A control flap on an unmanned aircraft is a single 1 mm aluminium sheet, folded round its front edge. The two flanks meet at the rear but aren't joined. This part joins them, so that the flap resists twist.

Datum: the flap's trailing edge.

- The flap is 713 mm long.
- The flanks' inner faces are 0.1 mm apart at the trailing edge and open forward at 12.6°.
- Ribs inside the flap end 21 mm ahead of the trailing edge.
- The drive acts about 200 mm from one end of the flap with up to 24 N m. The closed section encloses about 2,700 mm².
- Outdoors, with constant small movements in flight.
- Twenty a year.

An open fold twists easily; once its rear is closed it becomes a tube. The shear along the joint is then 24,000 / (2 × 2,700) = 4.4 N/mm, which is little for glue.

So the part is a plain wedge, bonded to both flanks over the flap's full 713 mm. It runs from 20 to 6 mm ahead of the trailing edge. Over those 14 mm the glue sees about 0.3 MPa. The front stays 1 mm clear of the ribs. Further back the wedge would thin to nothing; at 6 mm it is still 1.2 mm thick, and at its front 4.3 mm. Both faces leave 0.12 mm for glue.

It is sawn from bevelled strip in 6063-T6 and needs no holes. The section is symmetric, so it can't be fitted upside down.

CAD program (OpenSCAD, mm):

```openscad
// Tail strip. Bonded between the flanks, it closes the flap to a torsion tube.
//
// x runs aft from the flap's hinge axis, so the trailing edge lies at x = 140.6; z runs along the flap, from the middle of its length.

$fn = 96;

BOND = 0.12;  // glue line
CHORD = 610;
SWEEP = 22;
SKIN = 1.0;
TAIL_SLOPE = 6.3;
TAIL_EDGE = 1.05;
HINGE_LINE = 425;
FLAP_LENGTH = 713;
TAIL_STRIP = [6, 20];
WIDTH = CHORD * cos(SWEEP);
FLAP_CHORD = WIDTH - HINGE_LINE;
FLAP_NOSE = (TAIL_EDGE + FLAP_CHORD * tan(TAIL_SLOPE)) * cos(TAIL_SLOPE);

function tail_strip_corner(ahead) = [
    FLAP_CHORD - ahead,
    (FLAP_NOSE - SKIN - BOND) / cos(TAIL_SLOPE) - (FLAP_CHORD - ahead) * tan(TAIL_SLOPE)
];

module tail_strip() {
    near = tail_strip_corner(TAIL_STRIP[0]);
    far = tail_strip_corner(TAIL_STRIP[1]);
    linear_extrude(height = FLAP_LENGTH, center = true)
        polygon([[far[0], -far[1]], [near[0], -near[1]], near, far]);
}

tail_strip();
```
